The rear of our plug-in fan module needs an inlet guard that also carries the connector board. Datum: module's front centre; x right, y inward, z up; mm.

- Ahead: fan plate, rear face y 54, inlet 76.
- Above and below: housing tongues, insides z ±40.6; 3.2 rivets at y 59, x ±25.4 (top), ±20 (bottom).
- Right: an ear, inside x 40.1, rivet at y 68.5, z -35.
- Bay: 82.7 wide. Guide the left rear at x -41.1. Pass a tab right of x 35.3, at mid-height.
- Board: rear face y 70, spaced from the guard by a 3 mm plastic holder; x -38.4 to 29.5, z -37.8 up to -22 (left) and -11.5 at most; M3 screws at (-5, -32.5), (24, -33.3), (5.2, -15.5).
- Connector: 23 x 8.2 at (16, -24), passing rearward; 50 N either way.
- Fan leads and their plug enter at the left, near z -27.

No 12 mm finger may reach the fan. Rear limit y 76.

Stamped 1.0 mm DC01 steel, zinc plated after forming, gives a thin panel with plenty of open area. Its 21 slots are 8 wide, too narrow for the finger, and are trimmed along the board's edge; together they open 2,809 mm².

Floor and roof slip inside the housing's tongues with 0.1 clearance and share their rivets, so the connector's 50 N goes straight into the carrier. I estimate 155 MPa, to be tested. DC01 may yield at as little as 140, which is too weak, so the coil must be certified for a yield of at least 200.

The left wall stands at x -41.1 as the skid. The right wall is set in to 32.5, clear of the tab, with a ledge below the recess. Under the left wall the floor's edge turns up as a fence to z -31. That leaves a slot 9 high for the leads, and room behind the fence for their plug.

The board's screws need more thread than the sheet offers, so collars are drawn 1 mm inward and tapped, for 2 mm in all.

The model, in CadQuery:

```python
"""Guard. Its floor and roof lie inside the housing's tongues, so the deck rivets take the connector's push and pull.
Its left wall is the left rear skid; only the right wall is set in, which keys the module.
A fence on the floor keeps fingers out of the opening under the left wall."""

from math import radians, tan
import cadquery as cq

THIN = 0.8
THICK = 1.0
BEND_R = 0.5
THICK_BEND = THICK + BEND_R
SLIP = 0.3
NEST = 0.1
RELIEF, LEAD_IN = THICK_BEND + 0.6, 2  # from a wall's outside to the next flange; corners that go in first
SKID_X = 41.1
FAN_DEPTH = 38
FAN_FRONT = 15
FAN_REAR = FAN_FRONT + FAN_DEPTH
WIDTH = 80
HEIGHT = 82.8
PLATE_H = HEIGHT + 2 * THICK
PLATE_BACK, TOP_END, REAR = FAN_REAR + THICK, 64, 74
GUARD_RIGHT, GUARD_TOP, STEP_Z, LEDGE_Z, WALL_WINDOW = 32.5, 36, 33, -22.5, (63, 27.5)
SLOT_W, SLOT_H, SLOT_WEB, SLOTS, SLOTS_AT = 8, 17.7, 1.5, (7, 3), (-4.3, 6.1)  # the inlet, 42% of the module's face
FENCE_END, FENCE_TOP = 62, -31  # the floor's turned-up left edge; the leads pass over it and their plug behind it
ROOF_Z, ROOF_ANGLE = 37, 20  # from the guard's top to the upper rivets
GUARD_HOLE = 3.6
RIVET_X, RIVET_Y, EAR_RIVET = {1: 25.4, -1: 20}, 59, (68.5, -35)
BOARD_LEFT = -38.4
BOARD_RIGHT = 29.5
BOARD_LOW = -37.8
BOARD_STEPS, BOARD_TOPS = (1, 9.5), (-22, -11.5, -18)  # its upper edge steps over the third screw and the connector
BOARD_SCREWS, THREAD_D, COLLAR_H = [(-5, -32.5), (24, -33.3), (5.2, -15.5)], 3, 1  # in tapped collars of the guard; the connector lies between the last two
PLUG = (16, -24)
PLUG_W = 23
PLUG_H = 8.2
TOP = PLATE_H / 2


def across(y):
    """The plane at depth y, with the module's x and z; its normal points out of the bay."""
    return cq.Workplane("XZ", origin=(0, y, 0))


def bent(plane, points, thick, start, end):
    """Sheet along a middle line in the plane, from start to end along the plane's normal."""
    sheet = cq.Workplane(plane).workplane(offset=start)
    line = [cq.Vector(*p) for p in points]
    for side in (line, line[::-1]):  # up one face of the sheet and back down the other
        ways = [(b - a).normalized() for a, b in zip(side, side[1:])]
        outs = [cq.Vector(-way.y, way.x) * (thick / 2) for way in ways]
        first, last = side[0] + outs[0], side[-1] + outs[-1]
        sheet = sheet.moveTo(first.x, first.y) if side is line else sheet.lineTo(first.x, first.y)
        for k, corner in enumerate(side[1:-1]):
            reach = (BEND_R + thick / 2) * tan(ways[k].getAngle(ways[k + 1]) / 2)
            a = corner - ways[k] * reach + outs[k]
            b = corner + ways[k + 1] * reach + outs[k + 1]
            sheet = sheet.lineTo(a.x, a.y).tangentArcPoint((b.x, b.y), relative=False)
        sheet = sheet.lineTo(last.x, last.y)
    return sheet.close().extrude(end - start)


def corners(piece, axis, *depths):
    """The corners of a sheet's outline at these depths: its short edges along the axis."""
    return piece.edges("|" + axis).filter(
        lambda e: any(abs(e.Center().y - y) < 0.01 for y in depths) and e.Length() < THICK + 0.01
    )


def board_outline(left):
    """The corners of the board and its holder, from this left end."""
    limits = (left, *BOARD_STEPS, BOARD_RIGHT)
    return [(left, BOARD_LOW), (BOARD_RIGHT, BOARD_LOW)] + [(x, top) for k, top in enumerate(BOARD_TOPS) for x in limits[k:k + 2]][::-1]


mid, deck, ear = REAR - THICK / 2, HEIGHT / 2 - THIN - NEST - THICK / 2, SKID_X - 1.5 * THICK - NEST
left, right, edge, ledge = THICK / 2 - SKID_X, GUARD_RIGHT - THICK / 2, PLATE_BACK + NEST, LEDGE_Z - THICK / 2
knee = mid - (deck - ROOF_Z) / tan(radians(ROOF_ANGLE))

guard = bent("XY", [(left, edge), (left, mid), (right, mid), (right, edge)], THICK, LEDGE_Z + BEND_R, GUARD_TOP)
for fold in ([(mid, -deck), (edge, -deck)], [(mid, ROOF_Z), (knee, deck), (edge, deck)]):  # floor and roof
    guard = guard.union(bent("YZ", [(mid, 0), *fold], THICK, RELIEF - SKID_X, GUARD_RIGHT - RELIEF))
guard = (
    guard
    .union(bent("XY", [(0, mid), (ear, mid), (ear, TOP_END)], THICK, EAR_RIVET[1] - 4, EAR_RIVET[1] + 4))
    .union(bent("XZ", [(right, 0), (right, ledge), (WIDTH / 2 - THICK, ledge)], THICK, RELIEF - REAR, -edge))
    .union(bent("XZ", [(0, -deck), (left + SLIP, -deck), (left + SLIP, FENCE_TOP)], THICK, -FENCE_END, -edge))  # inside the skid's plane
)
guard = corners(guard, "Z", edge).filter(lambda e: abs(e.Center().z) > GUARD_TOP).chamfer(LEAD_IN)
guard = corners(guard, "X", edge, FENCE_END).filter(lambda e: e.Center().x < -WIDTH / 2).fillet(LEAD_IN)

# the right wall steps down past the fan's screw, and has a small window
guard = guard.cut(
    cq.Workplane("YZ", origin=(GUARD_RIGHT, 0, 0))
    .polyline([(edge, STEP_Z), (TOP_END, STEP_Z), (TOP_END + 2, GUARD_TOP), (edge, GUARD_TOP)])
    .close()
    .extrude(-THICK)
).cut(
    cq.Workplane("YZ", origin=(GUARD_RIGHT, 0, 0))
    .center(*WALL_WINDOW)
    .rect(4, 2)
    .extrude(-THICK)
)

guard = guard.union(across(REAR - THICK).pushPoints(BOARD_SCREWS).circle((THREAD_D + THICK) / 2).extrude(COLLAR_H))

# inlet slots, too narrow for a finger
slots = (
    across(REAR)
    .center(*SLOTS_AT)
    .rarray(SLOT_W + SLOT_WEB, SLOT_H + SLOT_WEB, *SLOTS)
    .rect(SLOT_W, SLOT_H)
    .extrude(THICK + COLLAR_H)
    .cut(across(REAR).polyline(board_outline(BOARD_LEFT)).close().extrude(THICK + COLLAR_H))
    .edges("|Y")
    .fillet(1)
)
plug = (
    across(REAR)
    .center(*PLUG)
    .rect(PLUG_W + 2 * SLIP, PLUG_H + 2 * SLIP)
    .extrude(THICK + COLLAR_H)
    .edges("|Y")
    .fillet(0.8)
)
threads = across(REAR).pushPoints(BOARD_SCREWS).circle(THREAD_D / 2).extrude(THICK + COLLAR_H)
guard = guard.cut(slots).cut(plug).cut(threads)

for level, x in RIVET_X.items():
    guard = guard.cut(
        cq.Workplane("XY", origin=(0, 0, level * TOP))
        .pushPoints([(-x, RIVET_Y), (x, RIVET_Y)])
        .circle(GUARD_HOLE / 2)
        .extrude(-level * 3 * THICK)
    )
guard = guard.cut(
    cq.Workplane("YZ", origin=(SKID_X, 0, 0))
    .center(*EAR_RIVET)
    .circle(GUARD_HOLE / 2)
    .extrude(-3 * THICK)
)

result = guard
```
